Each outer wing of a small drone needs a member that carries its lift in to a tubular joiner. With x forward and y outboard from the aircraft's middle, the member lies upright on a line from x = -9, y = 451 to x = -290, y = 981. The skins there stand 39 mm apart at the inner end and 22 mm at the outer. Fore-and-aft ribs, 3 mm thick, cross it at y = 509, 567, 720 and 850. A block round the joiner's end bears on it between the first two. The worst case is 107 N upward at y = 700. At two to an aircraft, 120 are needed a year.

Bending in one plane between two skins calls for a deep, thin plate. I choose 6 mm birch plywood, cut by laser to the skins' taper less a glue line.

The ribs must cross without cutting the member in half, so they notch only the top 6 mm. The slots are 6.7 mm wide because the ribs pass at an angle. At y = 567 the load gives 107 × 0.15 = 16 N m on the remaining 29 mm, or 19 MPa.

The first 175 mm have no windows, since the joiner's block takes over the load there. Beyond that, six windows 48 mm long save weight and leave 9 mm above and below. The first window is the worst place: about 11 MPa of overall bending and 16 MPa from shear across the opening make 27 MPa, with the skins' help ignored. Birch plywood bears some 40.

The part in build123d (millimetres):

```python
"""Main web, drawn flat: x runs outboard along it from its inner end, y is the height over the ground the aircraft stands on, and z = 0 is the middle of its thickness."""

import math
from bisect import bisect
from functools import cache
from build123d import *

SKIN = 1.0
PLY = 3
BOND = 0.08  # glue line
UPPER, LOWER = 1, -1
BOOM_Y = 390
ROOT_Y = 425
ROOT_GAP = 0.4
LEADING_X, LEADING_SWEEP = 94, 29  # at the boom
THICKNESS = 0.12  # of the chord, inside the skins
WING = [  # y, trailing edge's x and z, incidence
    (0, -310, 244, 4), (60, -298, 245, 4), (100, -274, 248, 4), (145, -257, 250, 4), (200, -251, 251, 4), (280, -253, 251, 4),
    (360, -260, 251, 4), (425, -274, 251, 3.8), (624, -327, 257, 3.1), (823, -380, 263, 2.4), (1022, -433, 269, 1.7)]
POD = [  # x, height of the middle, half height, half width
    (-390, 225, 0, 0), (-362, 227, 32, 32), (-315, 233, 44, 45), (-250, 242, 55, 61), (-150, 255, 68, 82), (-50, 267, 77, 94),
    (80, 281, 83, 100), (200, 292, 83, 98), (300, 300, 74, 88), (375, 300, 57, 69), (420, 297, 35, 44), (443, 294, 0, 0)]
BLEND = 0.3  # fullness of the fillet between pod and wing
RIB_YS = [ROOT_Y + ROOT_GAP + 1.6, 448, 509, 567, 720, 850, 984]
MAIN_WEB, WEB_THICK, WEB_NOTCH = [(-9, 451), (-290, 981)], 6, 6  # it overlaps the joiner by two rib bays; the ribs notch only its top


def between(rows, x):
    """The row at x, on curves that pass through the given rows and never overshoot them."""
    k = min(max(bisect([row[0] for row in rows], x) - 1, 0), len(rows) - 2)
    step = rows[k + 1][0] - rows[k][0]
    t, row = (x - rows[k][0]) / step, []
    for i in range(1, len(rows[0])):
        rates = [(rows[j + 1][i] - rows[j][i]) / (rows[j + 1][0] - rows[j][0]) for j in (max(k - 1, 0), k, min(k + 1, len(rows) - 2))]
        p, q = (2 * a * b / (a + b) * step if a * b > 0 else 0 for a, b in zip(rates, rates[1:]))
        a, b = rows[k][i], rows[k + 1][i]
        row.append(a + p * t if t < 0 else b + q * (t - 1) if t > 1 else (1 - t) ** 2 * ((1 + 2 * t) * a + t * p) + t * t * ((3 - 2 * t) * b + (t - 1) * q))
    return row


def spaced(start, end, count):
    """Places from start to end that crowd toward both ends."""
    return [start + (end - start) * (1 - math.cos(math.pi * k / count)) / 2 for k in range(count + 1)]


def foil(u):
    """Half thickness of a NACA four-digit section of thickness 1 at the share u of its chord."""
    return 5 * (0.2969 * math.sqrt(u) - 0.126 * u - 0.3516 * u ** 2 + 0.2843 * u ** 3 - 0.1036 * u ** 4)


@cache
def chord(y):
    """Leading and trailing edge's x, the trailing edge's z and the chord's slope."""
    tail, z, incidence = between(WING, abs(y))
    nose = LEADING_X - (math.hypot(y, 8) - BOOM_Y) * math.tan(math.radians(LEADING_SWEEP))
    return nose, tail, z, math.tan(math.radians(incidence))


POD_SQUARES = [(x, z, high ** 2, wide ** 2) for x, z, high, wide in POD]


def airframe(x, y):
    """Middle height and squared half depth of the room inside the skins; the square is negative outside the plan.
    The reflexed wing and the elliptical pod flow into each other by a soft maximum of their squares."""
    nose, tail, z, slope = chord(y)
    length = nose - tail
    u = (nose - x) / length
    if u < 0:
        wing = 2.2 * THICKNESS ** 2 * length * (nose - x) - (x - nose) ** 2 / 2
    elif u > 1:
        wing = -(tail - x) ** 2 / 2
    else:
        wing = (THICKNESS * length * foil(u) * (1 - 0.35 * u * u)) ** 2
    middle, high, wide = between(POD_SQUARES, x)
    pod = high - y * y * (high / wide if wide > 1 else 0.6)
    soft, larger = BLEND * max(high, 0) + 60, max(pod, wing)
    of_pod, of_wing = math.exp((pod - larger) / soft), math.exp((wing - larger) / soft)
    square = larger + soft * math.log(of_pod + of_wing)
    camber = (0.34 - 0.42 * min(max(u, 0), 1)) * math.sqrt(max(square, 0))
    return (of_pod * middle + of_wing * (z + slope * (x - tail) + camber)) / (of_pod + of_wing), square


def inner_z(x, y, side):
    """Height of the inside of the upper or lower skin."""
    middle, square = airframe(x, y)
    return middle + side * (math.sqrt(max(square, 0)) + BOND / 4)


def last_inside(inside, near, far):
    for _ in range(36):
        half = (near + far) / 2
        near, far = (half, far) if inside(half) else (near, half)
    return near


def seat(x, y, side, out=SKIN):
    """The plane that touches the skin at x, y: its normal points out of the airframe, its x forward."""
    ahead = Vector(0.2, 0, inner_z(x + 0.1, y, side) - inner_z(x - 0.1, y, side))
    aside = Vector(0, 0.2, inner_z(x, y + 0.1, side) - inner_z(x, y - 0.1, side))
    normal = ahead.cross(aside).normalized() * side
    return Plane(Vector(x, y, inner_z(x, y, side)) + normal * out, ahead, normal)


def spline(points):
    return Edge.make_spline(points, [points[1] - points[0], points[-1] - points[-2]], parameters=list(range(len(points))), scale=False)


def lines(*points):
    return [Edge.make_line(a, b) for a, b in zip(points, points[1:])]


def band(one, other):
    """The closed outline between two rows of points."""
    return Wire([spline(one), *lines(one[-1], other[-1]), spline(other[::-1]), *lines(other[0], one[0])])


def plan(point):
    return point.X, point.Y


def web_plane(start, end):
    way = (Vector(*end) - Vector(*start)).normalized()
    return Plane(start, way, way.cross(Vector(0, 0, 1)))


def plate_edge(plane, s, side, thick=PLY):
    """How far a plate in this upright plane reaches toward the upper or lower skin at s."""
    def reach(face):
        x, y = plan(plane.from_local_coords((s, 0, face)))
        lean = abs(seat(x, y, side).z_dir.Z)
        return side * inner_z(x, y, side) - BOND / max(lean, 0.2)
    return side * min(reach(thick / 2), reach(-thick / 2))


def plate_outline(plane, start, end, least=4, thick=PLY):
    """The outline between the skins, from start to end, or as far as it is least high."""
    high = lambda s: plate_edge(plane, s, UPPER) - plate_edge(plane, s, LOWER) > least
    start, end = (s if high(s) else last_inside(high, (start + end) / 2, s) for s in (start, end))
    places = spaced(start, end, max(16, round((end - start) / 7)))
    return Face(band(*([Vector(s, plate_edge(plane, s, side, thick)) for s in places] for side in (LOWER, UPPER))))


def plate_windows(plane, spans, margin=5):
    """Lightening holes, each between two places along the plate."""
    with BuildSketch() as windows:
        for span in spans:
            with BuildSketch(mode=Mode.PRIVATE) as window:
                ends = [(s, plate_edge(plane, s, side) - side * margin) for side in (LOWER, UPPER) for s in span[::-side]]
                Polygon(*ends, align=None)
                fillet(window.vertices(), min(6, 0.4 * min(ends[3][1] - ends[0][1], ends[2][1] - ends[1][1])))
            add(window.sketch)
    return windows.sketch


def oblong(x0, x1, y0, y1, radius=0):
    with BuildSketch() as hole:
        with Locations(((x0 + x1) / 2, (y0 + y1) / 2)):
            RectangleRounded(abs(x1 - x0), abs(y1 - y0), radius) if radius else Rectangle(abs(x1 - x0), abs(y1 - y0))
    return hole.sketch


def lap(s, z, side, width=PLY + 2 * BOND):
    """Half of a cross lap: a slot from z to the upper or lower edge."""
    return oblong(s - width / 2, s + width / 2, z, z + side * 120)


def plate(outline, *holes, thick=PLY):
    with BuildPart() as board:
        with BuildSketch():
            add(outline)
            for hole in holes:
                add(hole, mode=Mode.SUBTRACT)
        extrude(amount=thick / 2, both=True)
    return board.part


def main_web_x(y):
    (x0, y0), (x1, y1) = MAIN_WEB
    return x0 + (x1 - x0) * (y - y0) / (y1 - y0)


MAIN_WEB_PLANE = web_plane(*MAIN_WEB)
RIB_LAP, WEB_LAP = ((crossing + own * abs(MAIN_WEB_PLANE.x_dir.X)) / MAIN_WEB_PLANE.x_dir.Y + 2 * BOND for crossing, own in ((WEB_THICK, PLY), (PLY, WEB_THICK)))


def notch_z(y):
    return round(inner_z(main_web_x(y), y, UPPER)) - WEB_NOTCH


def along(plane, y):
    """How far along an upright plane station y lies."""
    return (y - plane.origin.Y) / plane.x_dir.Y


plane = MAIN_WEB_PLANE
laps = [lap(along(plane, y), notch_z(y), UPPER, WEB_LAP) for y in RIB_YS[2:6]]
windows = plate_windows(plane, [(s, s + 48) for s in (175, 238, 324, 386, 470, 532)], 9)

result = plate(plate_outline(plane, 0, along(plane, MAIN_WEB[1][1]), thick=WEB_THICK), *laps, windows, thick=WEB_THICK)
```
